- Front end of an AGV's traction motor. It bolts the motor to a bracket and closes the oil-filled gearbox in front.
- Datum: the bracket's face, z = 0, with the gearbox negative.
- Bracket: 106 mm bore, four M8 on a 145 mm circle at 45°.
- Gearbox: 100 mm bore from −22 inwards, sealed by an O-ring of 2 mm cord. Gear pins turn beyond −49.
- Shaft: 20 mm, in a 6204 bearing (47 × 14) whose front is at −31, with a 20 × 35 × 7 seal before it.
- Motor tube: 130 mm outside, joint at z = 10, with a 109.92 mm spigot 3 long. Windings, 105 mm across, reach z = 8.
- Four M4 tie screws enter from the bracket's side, on 122 mm at 22.5°.
- Peak reaction torque 8 N m. 400 a year.

One piece holds bearing, seal and both pilots, so rotor, gearbox and stator line up through it. The torque is small, and aluminium keeps the overhanging motor light.

It is turned from both sides. The nose, 99.96 mm across, reaches to −44, so its front part sits in the gearbox bore with the O-ring groove at −35 to −32. It holds the seal in a 35 mm seat and the bearing in a 47 mm one. Behind them it is hollowed to 88 mm. A 110 mm recess takes the tube's spigot and clears the windings by 2 mm.

The plate is 10 mm thick and then milled to a 130 mm square. Its corners carry the M8 screws outside the tube, with 1 mm between head and tube. The M4 heads are sunk 4.5 mm, so the flange lies flat on the bracket.

CAD program (OpenSCAD, mm):

```openscad
// Motor flange.

$fn = 96;
eps = 0.01;

CLEARANCE_M4 = 4.5;  // ISO 273 medium holes
CLEARANCE_M8 = 9;
EDGE = 0.5;  // chamfers: plain edges, seats, long edges of the square
LEAD_IN = 1;
MOUTH = 0.3;
PILOT_PLAY = 0.04;
CORD_GROOVE = 2.8;
CORD_DEPTH = 1.5;

B6204_OUTSIDE = 47;
B6204_WIDTH = 14;
SHAFT_SEAL_OUTSIDE = 35;
MOTOR_PCD = 145;
HOUSING_MOUTH = 100;
MOTOR_SQUARE = 130;
MOTOR_CORNERS = 166;
FLANGE_T = 10;
TIE_PCD = 122;
TIE_TURN = 22.5;
TIE_SINK = 4.5;
TIE_SINK_D = 7.5;
NOSE_L = 44;
NOSE_CORD = -35;
NOSE_LIP = 24;
NOSE_SEAL = -40;
NOSE_SEAT = -31;
NOSE_ROOM = 88;
TUBE_PILOT = 110;
TUBE_PILOT_L = 3;

// Point at distance c from p towards q.
function towards(p, q, c) = p + c * (q - p) / norm(q - p);

// The [radius, z] points of a turned profile whose corners are [diameter, z] or [diameter, z, chamfer].
function corners(profile) =
    let (n = len(profile), points = [for (p = profile) [p[0] / 2, p[1]]])
    [for (k = [0 : n - 1])
        each len(profile[k]) > 2
            ? [for (q = [points[(k + n - 1) % n], points[(k + 1) % n]]) towards(points[k], q, profile[k][2])]
            : [points[k]]];

// Corners of a square groove in a seat; width runs the way the profile does.
function groove(seat, floor_d, start, width) =
    [[seat, start], [floor_d, start], [floor_d, start + width], [seat, start + width]];

MOTOR_FLANGE = [
    [NOSE_LIP, -NOSE_L],
    [HOUSING_MOUTH - PILOT_PLAY, -NOSE_L, LEAD_IN],
    each groove(HOUSING_MOUTH - PILOT_PLAY, HOUSING_MOUTH - 2 * CORD_DEPTH, NOSE_CORD, CORD_GROOVE),
    [HOUSING_MOUTH - PILOT_PLAY, 0],
    [MOTOR_CORNERS, 0, EDGE],
    [MOTOR_CORNERS, FLANGE_T, EDGE],
    [TUBE_PILOT, FLANGE_T, EDGE],
    [TUBE_PILOT, FLANGE_T - TUBE_PILOT_L - 1],
    [NOSE_ROOM, FLANGE_T - TUBE_PILOT_L - 1, LEAD_IN],
    [NOSE_ROOM, NOSE_SEAT + B6204_WIDTH + 1],
    [B6204_OUTSIDE, NOSE_SEAT + B6204_WIDTH + 1, EDGE],
    [B6204_OUTSIDE, NOSE_SEAT],
    [SHAFT_SEAL_OUTSIDE, NOSE_SEAT, LEAD_IN],
    [SHAFT_SEAL_OUTSIDE, NOSE_SEAL],
    [NOSE_LIP, NOSE_SEAL]
];

module circle_of(diameter, count, first) {
    for (k = [0 : count - 1])
        rotate([0, 0, first + k * 360 / count])
            translate([diameter / 2, 0, 0])
                children();
}

module square_block(side, z0, z1) {
    translate([-side / 2, -side / 2, z0])
        cube([side, side, z1 - z0]);
}

// Room for the square flange with its chamfered long edges, and for the nose below it.
module envelope() {
    hull() {
        square_block(MOTOR_SQUARE, MOUTH, FLANGE_T - MOUTH);
        square_block(MOTOR_SQUARE - 2 * MOUTH - 2 * eps, -eps, FLANGE_T + eps);
    }
    translate([0, 0, -NOSE_L - 1])
        cylinder(d = HOUSING_MOUTH + 2, h = NOSE_L + 2);
}

module through_hole(d) {
    translate([0, 0, -eps])
        cylinder(d = d, h = FLANGE_T + 2 * eps);
}

difference() {
    intersection() {
        rotate_extrude($fn = 360)
            polygon(corners(MOTOR_FLANGE));
        envelope();
    }

    // flange holes
    circle_of(MOTOR_PCD, 4, 45)
        through_hole(CLEARANCE_M8);

    // tie holes, sunk from below
    circle_of(TIE_PCD, 4, TIE_TURN) {
        through_hole(CLEARANCE_M4);
        translate([0, 0, -eps])
            cylinder(d = TIE_SINK_D, h = TIE_SINK + eps);
    }
}
```
